Suction holds a pool cleaner to floors and walls through this skirt, which surrounds its foot, turns freely on it and must bend over drain covers standing 10 mm proud. It runs in a groove of the soft foot pad, 103 mm across at the bottom and 6 mm wide, whose lower face is 11 mm above the floor; the flange below the groove is 116 mm across and the one above it 120 mm, and the owner fits the skirt by hand. The whole must stay within 550 mm, must not seal so well that the cleaner sticks while the pump draws up to 4.3 m³/h through it, and has to bear chlorinated water, sun and a lift of 100 N; 50,000 a year.

TPU of about 80 Shore A stretches over the 116 mm flange by hand and bends over fittings. It must be a polyether grade stabilised against sun and chlorine, since polyester TPU breaks down in water. It is injection moulded.

The 104.5 mm bore leaves 1.5 mm of play in the groove, and the 5 mm rim leaves 1 mm of height. The 3 mm sheet slopes down from the rim and lies flat on the floor from 150 mm radius outward.

A sealed disc 360 mm across would be pressed down with about 100 N for each 0.01 bar. Six 11 mm holes and 54 of 4 mm let water in. Twelve runners hold the sloping part up as far as 138 mm radius, so suction can't flatten it there and shut the holes. The outermost 18 small holes, at 146 mm, lie beyond the runners and only 0.5 mm above the floor, so suction can shut them. The other 42 holes have 1020 mm² between them; 4.3 m³/h through these alone takes about 0.019 bar, which presses the disc down with about 190 N if no water leaks in at the edge.

The edge has 36 teeth, each with an upright fin 3 mm thick. The fins' lower edges rise at 38 degrees, to lift the disc over covers. Long and short fins alternate, 456 and 422 mm across, and end 27 and 13.5 mm above the floor. The climb, the grip on a smooth floor, and the rim's hold at 100 N, are to be tested; if the cleaner sticks, the 11 mm holes must be widened.

CAD program (FreeCAD, mm):

```python
"""Disc. Soft seal that suction holds to the floor; its fins ride up on walls and fittings."""

import math
import FreeCAD as App
import Part
from FreeCAD import Vector

DISC_T = 3
DISC_BORE = 104.5
DISC_BEAD_R, DISC_BEAD_H = 58, 5
DISC_FLAT_R = 150  # from here outward it lies on the floor
NOTCH_R, TOOTH_R = 180, 201
TEETH, TOOTH_ROUND = 36, 2.5
FIN_T, FIN_DRAFT = 3, 1.5
FIN_HEEL, FIN_RISE = (195, 1), 38  # where the fins' lower edges start, and their angle
LONG_FIN = (164, 228, 3)  # inner radius, outer radius, height of the tip's face
SHORT_FIN = (176, 211, 3)
RELIEF_HOLES, RELIEF_D, RELIEF_R = 6, 11, 90
BLEED_D, BLEED_RADII, BLEED_STEP = 4, (104, 125, 146), 15
RUNNERS, RUNNER_T, RUNNER_R, RUNNER_Z = 12, 2, (62, 138), 0.6  # ribs under the disc
SOLE_T = 11
DISC_Z = SOLE_T + 0.3
Z_AXIS = Vector(0, 0, 1)


def disc_under(r):
    return DISC_Z * min(max((DISC_FLAT_R - r) / (DISC_FLAT_R - DISC_BEAD_R), 0), 1)


def polygon(points):
    return Part.Face(Part.makePolygon(points + points[:1]))


def polar(r, angle, z=0):
    a = math.radians(angle)
    return Vector(r * math.cos(a), r * math.sin(a), z)


def ring(shape, count, start_angle=0):
    """Copies of a shape, evenly spaced about Z."""
    return [shape.rotated(Vector(), Z_AXIS, start_angle + 360 / count * k) for k in range(count)]


def turned(*points):
    """A half section (r, z) revolved about Z."""
    return polygon([Vector(r, 0, z) for r, z in points]).revolve(Vector(), Z_AXIS, 360)


def fin(start, end, tip):
    """An upright fin along X, which rises past the end of its tooth."""
    rise = FIN_HEEL[1] + (end - FIN_HEEL[0]) * math.tan(math.radians(FIN_RISE))
    top = FIN_T / 2 - (rise + tip) * math.tan(math.radians(FIN_DRAFT))
    outline = [(start, DISC_T - 0.5), (start, FIN_HEEL[1]), FIN_HEEL, (end, rise), (end - 1, rise + tip)]
    points = [Vector(x, -FIN_T, z) for x, z in outline]
    root, peak = points[0], points[-1]
    # The upper edge is hollow
    chord = peak - root
    sag = Vector(chord.z, 0, -chord.x).normalize() * (rise / 12)
    arc = Part.Arc(peak, (root + peak) * 0.5 + sag, root).toShape()
    side = Part.Face(Part.Wire(Part.makePolygon(points).Edges + [arc]))
    section = polygon([Vector(0, -FIN_T / 2, 0), Vector(0, FIN_T / 2, 0),
                       Vector(0, top, rise + tip + 1), Vector(0, -top, rise + tip + 1)])
    return side.extrude(Vector(0, 2 * FIN_T, 0)).common(section.extrude(Vector(end + 1, 0, 0)))


bore, half = DISC_BORE / 2, 180 / TEETH

r0, r1 = RUNNER_R
# The inner end's slope runs on into the disc
side = polygon([Vector(x, -RUNNER_T, z) for x, z in (
    (r0 - 0.3, disc_under(r0) + (disc_under(r0) - RUNNER_Z) / 10),
    (r0 + 3, RUNNER_Z), (r1, RUNNER_Z), (r1 + 4, disc_under(r1 + 4) + 1))])
wide = (RUNNER_T + 0.5) / 2
narrow = wide - (DISC_Z + 1) * math.tan(math.radians(FIN_DRAFT))
section = polygon([Vector(0, -narrow, 0), Vector(0, narrow, 0),
                   Vector(0, wide, DISC_Z + 1), Vector(0, -wide, DISC_Z + 1)])
runner = side.extrude(Vector(0, 2 * RUNNER_T, 0)).common(section.extrude(Vector(DISC_FLAT_R, 0, 0)))

disc = turned((bore + 0.2, DISC_Z), (DISC_BEAD_R, DISC_Z), (DISC_FLAT_R, 0), (TOOTH_R + 1, 0), (TOOTH_R + 1, DISC_T), (DISC_FLAT_R, DISC_T),
              (DISC_BEAD_R + 3, disc_under(DISC_BEAD_R + 3) + DISC_T), (DISC_BEAD_R - 1, DISC_Z + DISC_BEAD_H), (bore + 0.2, DISC_Z + DISC_BEAD_H), (bore, DISC_Z + DISC_T / 2))

# Pointed teeth, each with a fin on it
outline = [polar(r, 2 * half * k + turn, -1) for k in range(TEETH) for r, turn in ((TOOTH_R, 0), (NOTCH_R, half))]
teeth = polygon(outline).extrude(Vector(0, 0, 21))
teeth = teeth.makeFillet(TOOTH_ROUND, [e for e in teeth.Edges if e.BoundBox.ZLength > 1])
disc = disc.common(teeth)
fins = ring(fin(*LONG_FIN), TEETH // 2) + ring(fin(*SHORT_FIN), TEETH // 2, 2 * half)

# Runners keep suction from flattening it on the floor, which would shut its holes; the outermost ring of holes lies beyond them
runners = ring(runner, RUNNERS, half + BLEED_STEP / 2)
disc = disc.multiFuse(fins + runners).removeSplitter()

# Holes that limit the grip and keep a film of water under the disc
holes = ring(Part.makeCylinder(RELIEF_D / 2, 20, Vector(RELIEF_R, 0, 0)), RELIEF_HOLES, half)
for r in BLEED_RADII:
    for row in (1, 2, 3):
        holes += ring(Part.makeCylinder(BLEED_D / 2, 20, Vector(r, 0, 0)), RELIEF_HOLES, half + BLEED_STEP * row)

result = disc.cut(Part.makeCompound(holes))
Part.show(result)
```
